Please fill what is left of the servo bay in the right tail panel, so that the thin upper skin is backed over the servo too.

The bay is 58.2 mm long between two ribs. From the axis of the spar, a 12 mm tube, the leading edge is about 52 ahead at the outer end, and a web closes the bay 82.8 behind. The servo's case lies from 15 to 51 behind the axis, and its top comes up to 5.7 above it. Its lugs and tray reach 60 behind. The servo goes in and out from below, and its 3 mm lead lies in a loop behind it, to 78 behind the axis. The lead's top is 5 high at 58 behind, 3.4 at 67 and 2.3 at the far end.

The skins carry about 0.6 kPa at top speed, and the bay sees -40 to 60 °C. One per aircraft, 150 aircraft a year.

What remains is a roof over the servo and a nose ahead of the spar. Rigid foam, routed to the skins' inside with a 0.2 glue line, does both at hardly any weight, and at 58.0 long it spaces the two ribs.

All rooms are open below, so the servo can be changed with the skins closed. The main one reaches from the spar to 64 behind its axis and 6.4 above it, which clears the servo's case by 0.7. The lead's loop needs less height, so behind the servo the ceiling drops to 3.6 and the foam stays thicker where the section gets thin. At its thinnest the roof is about 2. The lead's room runs out through the core's rear edge at its full height of 3.6; the roof is still 3 thick there. If that room ended 82 behind the axis, just past the loop, it would leave a fin of foam 0.7 thick and about 5 high, which would break in routing.

Ahead of the spar's 12.2 groove, a flute 25.5 wide takes out weight, and about 15 of solid nose is left at the outer end.

The part in build123d (millimetres):

```python
"""Right tail servo core. x runs outward from the tail cone's axis, y forward and z toward the upper skin; the spar's axis lies at y = -800, z = 0."""

import functools
import math
from build123d import *

NOSE = 492
WING_TE = -206
SKIN_WALL = 0.7
TAIL_WALL = 0.73
BLUNT = 0.8  # each skin's thickness at a trailing edge
WING = [(0, 86, WING_TE, 0), (230, 86, WING_TE, 0), (460, 84, WING_TE, 0), (650, 77, WING_TE, 0), (840, 63, WING_TE, 0), (1010, 37, WING_TE, 0),
        (1155, -3, WING_TE, 0), (1250, -48, -207, 5), (1330, -101, -210, 17), (1378, -143, -212, 29), (1401, -178, -212, 36)]
PANEL = 1155  # the formed skins end here, and the upturned tip is bonded on
WING_UP, WING_DOWN = 0.088, 0.035  # depth of the section above and below its chord, as shares of the chord
AILERON = (515, 1108, -146)  # from, to, y of the hinge
TAIL_ROOT, TAIL_TE, TAIL_DEPTH = 42.5, -939, 0.061
TAIL = [(TAIL_ROOT, -733, TAIL_TE, 1), (170, -754, TAIL_TE, 1), (300, -775, TAIL_TE, 1), (420, -795, TAIL_TE, 1), (465, -806, TAIL_TE, 1),
        (500, -828, TAIL_TE, 1), (519, -849, TAIL_TE, 0.75), (528, -874, TAIL_TE, 0.2)]
TAIL_PANEL = 500  # the formed skins end here, and the rounded tip is bonded on
END_GAP = 2  # at each end of a control surface, which is held at its middle and grows 1 each way at 60 C
RUDDER = (80, TAIL_PANEL - END_GAP, -893)  # from, to, y of the hinge
PLY, THICK_PLY = 3, 4  # birch, varnished
PLAY = 0.1  # on each side of a slot or a glued edge
SLEEVE_D = 28
SPAR_Z = 7.6
WING_SPAR = (20, 18, -45, 5.3)  # across, bore, y, z
TAIL_SPAR = (12, 10, -800, 0)
SOCKET_LENGTH = 295
YOKE_T = 6
HINGE_ROD = 3
ROD_PLAY = 0.3
SURFACES = {"aileron": (*AILERON, 3.4, 8, WING_TE), "ruddervator": (*RUDDER, 0, 5.7, TAIL_TE)}  # from, to, hinge y, hinge z, nose radius, trailing edge
TRAY = (-26, 32)
WING_RIBS = {"socket": 1 + SOCKET_LENGTH - PLY / 2, "aileron": AILERON[0] - END_GAP - PLY / 2, "middle": sum(AILERON[:2]) / 2, "outer": AILERON[1] + END_GAP + PLY / 2, "tip": PANEL - PLY / 2}
TAIL_RIBS = {"root": TAIL_ROOT + THICK_PLY / 2, "hinge": RUDDER[0] - END_GAP - PLY / 2, "middle": sum(RUDDER[:2]) / 2, "tip": TAIL_PANEL - PLY / 2}
WING_RIBS["servo"], TAIL_RIBS["servo"] = (x + PLY + TRAY[1] - TRAY[0] + 2 * PLAY for x in (WING_RIBS["aileron"], TAIL_RIBS["hinge"]))
YOKE_X = (THICK_PLY + PLAY + YOKE_T / 2, WING_RIBS["socket"] - PLY / 2 - PLAY - YOKE_T / 2)
CORE_BOND, CORE_REAR, LEAD_GROOVE = 0.2, -182, (-90, -62, 14)  # glue line of the foam cores; rear edge of the inner ones; the leads' way in them: from y, to y, top
FLUTE, FLUTE_WEB, FLUTE_ROOF, CORE_NOSE = 24, 4, 3, 16
SERVO_ROOMS = {"aileron": [(-131, -50, 10.5)], "ruddervator": [(-864, -798, 6.4), (-888, -850, 3.6)]}  # rooms in the underside for a servo and the loop of its lead: from y, to y, top; the last one's rounded corner lies beyond the core's rear edge, so that it runs out there at full height


def fair(rows, at):
    """The row whose first value is at, on curves through the rows that never overshoot them."""
    rows = sorted(rows)
    k = min(max(sum(r[0] <= at for r in rows) - 1, 0), len(rows) - 2)
    rate = lambda i, c: (rows[i + 1][c] - rows[i][c]) / (rows[i + 1][0] - rows[i][0])

    def slope(i, c):
        p, q = rate(max(i - 1, 0), c), rate(min(i, len(rows) - 2), c)
        return 2 * p * q / (p + q) if p * q > 0 else 0

    h = rows[k + 1][0] - rows[k][0]
    t = (at - rows[k][0]) / h
    return [(1 + 2 * t) * (1 - t) ** 2 * rows[k][c] + t * (1 - t) ** 2 * h * slope(k, c) + t * t * (3 - 2 * t) * rows[k + 1][c] + t * t * (t - 1) * h * slope(k + 1, c) for c in range(1, len(rows[0]))]


def spaced(u):
    """0 to 1, in the finest steps at the leading edge, where a section turns fastest."""
    return (1 - math.cos(2.8 * u)) / (1 - math.cos(2.8))


def halve(inside, low, high):
    """The place between low and high where inside() stops being true."""
    for _ in range(30):
        middle = (low + high) / 2
        low, high = (middle, high) if inside(middle) else (low, middle)
    return low


def aerofoil(t):
    """The NACA four-digit thickness at the share t of the chord, 1 at its deepest."""
    t = min(max(t, 0), 1)
    return max(10 * (0.2969 * t**0.5 - 0.126 * t - 0.3516 * t**2 + 0.2843 * t**3 - 0.1036 * t**4), 0)


def wing_depth(t, side):
    """The cambered wing section above (1) or below (-1) its chord, as a share of the chord."""
    return aerofoil(t) * (WING_UP if side > 0 else WING_DOWN * (1 + (1 - min(max(t, 0), 1)) ** 8))


def wing_point(x, u, side):
    front, rear, rise = fair(WING, x)
    t = spaced(u)
    return Vector(x, front + (rear - front) * t, rise + side * ((front - rear) * wing_depth(t, side) + BLUNT * t))


def tail_point(x, u, side):
    front, rear, full = fair(TAIL, x)
    t = spaced(u)
    return Vector(x, front + (rear - front) * t, side * ((front - rear) * full * TAIL_DEPTH * aerofoil(t) + BLUNT * t))


def skin_row(point, s, side, inward, count=24, skirt=2):
    """Points of the section s, inward from the outside of a skin. Skirt more points at each end run on past the rim, as the sheet does on its tool."""

    def at(s, k):
        end = min(max(k, 0), count)
        rim = point(s, end / count, side)
        return rim + (rim - point(s, abs(end - 1) / count, side)) * abs(k - end) if k != end else rim

    return [at(s, k) - (at(s, k + 0.5) - at(s, k - 0.5)).cross(at(s + 0.001, k) - at(s - 0.001, k)).normalized() * side * inward for k in range(-skirt, count + skirt + 1)]


def curve(points):
    return Edge.make_spline(points, parameters=list(range(len(points))))


def squared(row, axis, value):
    """A row laid flat into the plane where x (0), y (1) or z (2) has that value."""
    return [Vector(*(value if k == axis else v for k, v in enumerate(p))) for p in row]


def between(start, end, count):
    return [start + (end - start) * k / count for k in range(count + 1)]


def sliced(shape, axis, *limits):
    """What lies between two limits along x (0), y (1) or z (2)."""
    size, corner = zip(*((max(limits) - min(limits), min(limits)) if k == axis else (4000, -2000) for k in range(3)))
    return (shape & Solid.make_box(*size, Plane(corner))).solid()


def whole_section(point, x, inward=0.0, end=1.0):
    """The closed section of a wing or tail at x, inward from its outside, as far back as the share end of its points."""
    upper, lower = (squared(skin_row(lambda s, u, side: point(s, u * end, side), x + inward, side, inward, 14, 0), 0, x) for side in (1, -1))
    return upper[:0:-1] + [(upper[0] + lower[0]) / 2] + lower[1:]


def chord_share(point, x, y):
    return halve(lambda u: point(x, u, 1).Y > y, 0, 1)


def panel_wall(point):
    return SKIN_WALL if point is wing_point else TAIL_WALL


def cove(surface):
    """y of the skins' edge ahead of a control surface, and of the web behind which its nose turns."""
    _, _, y, _, r, _ = SURFACES[surface]
    return y + 0.7 * r, y + r + 1.5 + PLY / 2


def bay(ribs, inner, outer):
    return ribs[inner] + PLY / 2 + PLAY, ribs[outer] - PLY / 2 - PLAY


def groove(d, y, z):
    return y - d / 2 - PLAY, y + d / 2 + PLAY, z + d / 2 + PLAY


WING_WEB_FRONT, TAIL_WEB_FRONT = (cove(surface)[1] + PLY / 2 + PLAY for surface in SURFACES)
WING_GROOVES = [groove(WING_SPAR[0], *WING_SPAR[2:]), LEAD_GROOVE]
ROD_GROOVE = (AILERON[2] - 8.1, AILERON[2] + 8.1, SURFACES["aileron"][3] + HINGE_ROD / 2 + ROD_PLAY)  # its round crown guides the hinge rod
TAIL_SPAR_GROOVE = groove(TAIL_SPAR[0], *TAIL_SPAR[2:])
CORES = {  # section, from x, to x, rear edge, and the grooves in the underside
    "root": (wing_point, YOKE_X[0] + YOKE_T / 2 + PLAY, YOKE_X[1] - YOKE_T / 2 - PLAY, CORE_REAR, [*WING_GROOVES, ROD_GROOVE, groove(SLEEVE_D, 0, SPAR_Z)]),
    "inner": (wing_point, *bay(WING_RIBS, "socket", "aileron"), CORE_REAR, [*WING_GROOVES, ROD_GROOVE]),
    "servo": (wing_point, *bay(WING_RIBS, "aileron", "servo"), WING_WEB_FRONT, [*WING_GROOVES, *SERVO_ROOMS["aileron"]]),
    "middle": (wing_point, *bay(WING_RIBS, "servo", "middle"), WING_WEB_FRONT, WING_GROOVES),
    "outer": (wing_point, *bay(WING_RIBS, "middle", "outer"), WING_WEB_FRONT, WING_GROOVES),
    "tail servo": (tail_point, *bay(TAIL_RIBS, "hinge", "servo"), TAIL_WEB_FRONT, [TAIL_SPAR_GROOVE, *SERVO_ROOMS["ruddervator"]]),
    "inner tail": (tail_point, *bay(TAIL_RIBS, "servo", "middle"), TAIL_WEB_FRONT, [TAIL_SPAR_GROOVE]),
    "outer tail": (tail_point, *bay(TAIL_RIBS, "middle", "tip"), TAIL_WEB_FRONT, []),
}
GROOVE_R = {wing_point: 8, tail_point: 5}


def core_grooves(name):
    """Its grooves, and flutes over the width that they leave."""
    point, start, end, rear, grooves = CORES[name]
    r, flutes = GROOVE_R[point], []
    starts, ends = sorted(y0 for y0, _, _ in grooves), sorted(y1 for _, y1, _ in grooves)
    for low, high in zip([rear, *ends], [*starts, point(end, 0, 1).Y - CORE_NOSE + FLUTE_WEB]):
        places = between(low, high - FLUTE_WEB, max(math.ceil((high - low - FLUTE_WEB) / (FLUTE + FLUTE_WEB) - 0.1), 1))
        flutes += [(a + FLUTE_WEB, b) for a, b in zip(places, places[1:]) if b - a - FLUTE_WEB > 2 * r]
    roof = lambda y: point(end, chord_share(point, end, y), 1).Z - panel_wall(point) - CORE_BOND - FLUTE_ROOF
    return grooves + [(y0, y1, round(min(roof(y0 + r / 2), roof(y1 - r / 2)), 1)) for y0, y1 in flutes]


def core_blank(name):
    """The inside of the skins, a little beyond the core's ends and its rear edge."""
    point, start, end, rear, _ = CORES[name]
    share = max(chord_share(point, x, rear - 8) for x in (start, end))
    rows = [whole_section(point, x, panel_wall(point) + CORE_BOND, share) for x in between(start - 2, end + 2, 8)]
    return Solid.make_loft([Wire([curve(row), Edge.make_line(row[-1], row[0])]) for row in rows])


@functools.cache
def core(name):
    point, start, end, rear, _ = CORES[name]
    with BuildPart() as part:
        add(sliced(sliced(core_blank(name), 0, start, end), 1, rear, NOSE))
        for y0, y1, top in core_grooves(name):
            extrude(Plane.YZ * window(y0, -40, y1, top, GROOVE_R[point]), amount=PANEL, dir=(1, 0, 0), mode=Mode.SUBTRACT)
    return part.part


def window(x0, y0, x1, y1, r=10):
    face = Pos((x0 + x1) / 2, (y0 + y1) / 2) * Face.make_rect(abs(x1 - x0), abs(y1 - y0))
    return face.fillet_2d(r, face.vertices()) if r else face


result = core('tail servo')
```
